- Side plate of a steered front fork; two alike stand 44 mm apart and carry the wheels' axle and a hinged tiller.
- Datum: steering axis and ground. Forward is positive.
- Above: a horizontal plate with its underside at 186 mm, reaching from 40 mm behind to 131 mm ahead; welded.
- Axle: 25 mm round, on the steering axis, 90 mm high; welded.
- Tiller hinge: 12 mm pin, 181 mm ahead and 94 mm high.
- Tiller stop: 12 mm pin, 173 mm ahead and 183.5 mm high.
- A spring peg is welded to the inner face of one plate, 8 mm ahead and 124 mm high.
- The wheels' inner faces leave 33 mm outward from each plate's inner face.
- Load on each plate: 4.1 kN up at the axle, when the wheel on its side alone carries the fork; 750 N at the stop when someone leans on the tiller.
- 600 a year, used indoors.

Four points fix this part: the axle, the two tiller pins and the plate above. A flat profile joins them all, so it is laser-cut from 8 mm S235 and the same piece serves both sides.

The top edge runs under the horizontal plate for about 160 mm, which gives a long weld. Ahead of that plate the cheek steps up to 199 mm. It has to: the stop's hole reaches 190 mm, so an edge at 186 mm would cut through it. The step leaves about 9 mm of steel round the hole.

Pressure in the holes is low: 4,100 / (25 × 8) = 21 MPa at the axle and 750 / (12 × 8) = 8 MPa at the stop. The axle's hole is 25.3 mm and the pins' holes are 12.3 mm, so parts slide in before welding or bolting.

The lower edge stays 62 mm or more above the ground. Outside corners are rounded 4 mm.

The part in build123d (millimetres):

```python
"""Fork cheek, drawn flat: x = 0 on the steering axis with forward toward -x, y = 0 on the ground with y up."""

from build123d import *

UP = (0, 0, 1)
LEFT = (0, -1, 0)
WELD_PLAY = 0.3  # a cut hole round a welded spigot or a bolted pin
AXLE_D = 25
FRONT_WHEEL_D = 180
FORK_T, FORK_GAP, CROWN_Z = 8, 44, 186
FORK_OUTLINE = [(35, CROWN_Z), (-150, CROWN_Z), (-159, 199), (-189, 199), (-184, 128), (-200, 108), (-200, 76), (35, 62)]
TILLER_TUBE = 35
TILLER_CENTRE, TILLER_R, TILLER_ARC, TILLER_ENDS = (452, 0, 322), 670, (-17, 50), (55, 70)
TILLER_HUB_AT = (-2, 0, 22)
TILLER_PIN = 12
TILLER_STOP_AT = -12.5
TILLER_BUFFER = (11.6, 25, 28)  # bore, outside, length of the sleeve on the stop's pin


def at(point, way=UP, across=None):
    """The place whose z points that way."""
    return Plane(origin=point, x_dir=across, z_dir=way).location


def spot(place, *point):
    return (place * Pos(*point)).position


def on_tiller(angle):
    """A place on the tiller's arc: z along the tube, x toward the arc's centre."""
    return Pos(TILLER_CENTRE) * Rot(0, angle, 0) * Pos(-TILLER_R, 0, 0)


TILLER_FOOT = on_tiller(TILLER_ARC[0]) * Pos(0, 0, -TILLER_ENDS[0])
TILLER_PIVOT = spot(TILLER_FOOT, *TILLER_HUB_AT)
TILLER_STOP = on_tiller(TILLER_STOP_AT) * at(((TILLER_TUBE + TILLER_BUFFER[1]) / 2, FORK_GAP / 2, 0), LEFT)


def outline(points, radius=0):
    with BuildSketch(mode=Mode.PRIVATE) as sketch:
        with BuildLine():
            Polyline(points, close=True)
        make_face()
        if radius:
            fillet(sketch.vertices(), radius)
    face = sketch.face()
    return face if face.normal_at().Z > 0 else -face


with BuildPart() as cheek:
    with BuildSketch():
        add(outline(FORK_OUTLINE, FORK_T / 2))
        with Locations((0, FRONT_WHEEL_D / 2)):
            Circle((AXLE_D + WELD_PLAY) / 2, mode=Mode.SUBTRACT)
        with Locations([(pin.X, pin.Z) for pin in (TILLER_PIVOT, TILLER_STOP.position)]):
            Circle((TILLER_PIN + WELD_PLAY) / 2, mode=Mode.SUBTRACT)
    extrude(amount=FORK_T)

result = cheek.part
```
